The driving base of a mobile robot has an electronics bay; this part is its ceiling and ties the frame together. 100 a year, indoors.

Datum: centre of the underside, x to the rear, y to the right, mm.
- Four Ø16 posts below at (±105, ±145), joined by M6 studs from above; each passes about 300 N.
- Outer panels cling to its rim by Ø8 magnets, whose faces lie at radius 248, centred 4 above the underside.
- 2.9 mm tapping screws for trim: radius 242, every 30° from x. For hand recesses: radius 229, at ±48.4° and ±101.6°.
- A scanner stands over x −217 to −120, y ±32; its feet reach y ±39.5. They rest on 5.5 mm hexagon standoffs that come up through the plate at (−201, ±32) and (−147, ±25). Their carrier hangs below on M4 screws at x −196 and −152, y ±49.
- Relay below: M4 at (−66, 0) and (−66, −124).
- Circuit board below: M3 at x −176 and −104, y 72 and 120.
- Cable grommets for Ø30 holes at (45, −25) and (−70, 96).

The magnets decide the material: the rim must be steel. I use S235, laser cut to Ø496, with zinc against rust.

The plate is 6 mm thick. That gives the M4 screws of the hung units up to eight turns of thread, so they need no nuts above. It also gives each 8 mm magnet a 6 mm edge to hold. The post loads pass straight through the clamped joints and hardly bend the plate.

A 104 × 84 mm window with 12 mm corners opens under the scanner, so that its supports and lead can pass. It ends at y ±42, which leaves steel for the carrier's screws at ±49.

Holes for the tapping screws are 3.4 mm and those for the studs 6.6 mm, both with clearance. The M3 and M4 holes are tapped after cutting. Everything else is a flat outline, so one laser program makes the blank.

The part in OpenSCAD (millimetres):

```openscad
// Upper plate.

$fn = 96;

CLEAR_M3 = 3.4;
CLEAR_M6 = 6.6;
BODY_D = 505;
PANEL = 3;
REAR_SEAM = 45;
FRONT_SEAM = 105;
RIB_SCREW = 229;
PLATE_D = 496;
UPPER = 6;
POST_SPAN = [210, 290];
RING_SCREW = 242;
RING_SCREWS = [15, 45, 75];
LIDAR_X = -185;
BASE_BOARD_AT = [-140, 96];
BASE_BOARD_HOLES = [72, 48];
CABLE_WAY = [45, -25];
CABLE_WAY_D = 30;
SAFETY_RELAY = [98, 112, 23];
SAFETY_RELAY_AT = [-66, 62];  // under the upper plate, seen from below

function polar(radius, angle) = radius * [cos(angle), sin(angle)];

// The four points of a dx by dy pattern about x, y.
function corners(dx, dy, x = 0, y = 0) =
    [for (c = [[1, 1], [-1, 1], [-1, -1], [1, -1]]) [x + c[0] * dx / 2, y + c[1] * dy / 2]];

function unit_screws(case) = [for (side = [1, -1]) [0, side * (case[1] / 2 + 6)]];

// The angle that a length takes on the panels' middle.
function on_arc(length) = length / (BODY_D / 2 - PANEL / 2) * 180 / PI;

POSTS = corners(POST_SPAN[0], POST_SPAN[1]);
GRIPS = [for (side = [1, -1], a = [REAR_SEAM + on_arc(15), FRONT_SEAM - on_arc(15)]) side * a];
QUARTERS = [for (k = [0:3]) REAR_SEAM + 90 * k];
RECESS_HOLES = [for (a = GRIPS) polar(RIB_SCREW, a)];
RING_HOLES = [for (q = QUARTERS, a = RING_SCREWS) polar(RING_SCREW, q + a)];
LIDAR_PLATE_HOLES = corners(44, 98, LIDAR_X + 11);
HUNG_HOLES = [for (p = unit_screws(SAFETY_RELAY))
    [SAFETY_RELAY_AT[0] + p[0], -(SAFETY_RELAY_AT[1] + p[1])]];
UPPER_M4 = concat(LIDAR_PLATE_HOLES, HUNG_HOLES);
BASE_BOARD_PILLARS = corners(BASE_BOARD_HOLES[0], BASE_BOARD_HOLES[1],
                             BASE_BOARD_AT[0], BASE_BOARD_AT[1]);
SENSOR_WAY = [-70, 96];

// A circle at each point.
module holes(d, points) {
    for (p = points)
        translate(p) circle(d = d);
}

module upper_plate_outline() {
    difference() {
        circle(d = PLATE_D, $fn = 360);
        holes(CABLE_WAY_D, [CABLE_WAY, SENSOR_WAY]);
        translate([LIDAR_X + 16, 0])
            offset(r = 12)
                square([104 - 2 * 12, 84 - 2 * 12], center = true);
    }
}

linear_extrude(height = UPPER)
    difference() {
        upper_plate_outline();
        holes(CLEAR_M6, POSTS);
        holes(CLEAR_M3, concat(RECESS_HOLES, RING_HOLES));
        holes(3, BASE_BOARD_PILLARS);
        holes(4, UPPER_M4);
    }
```
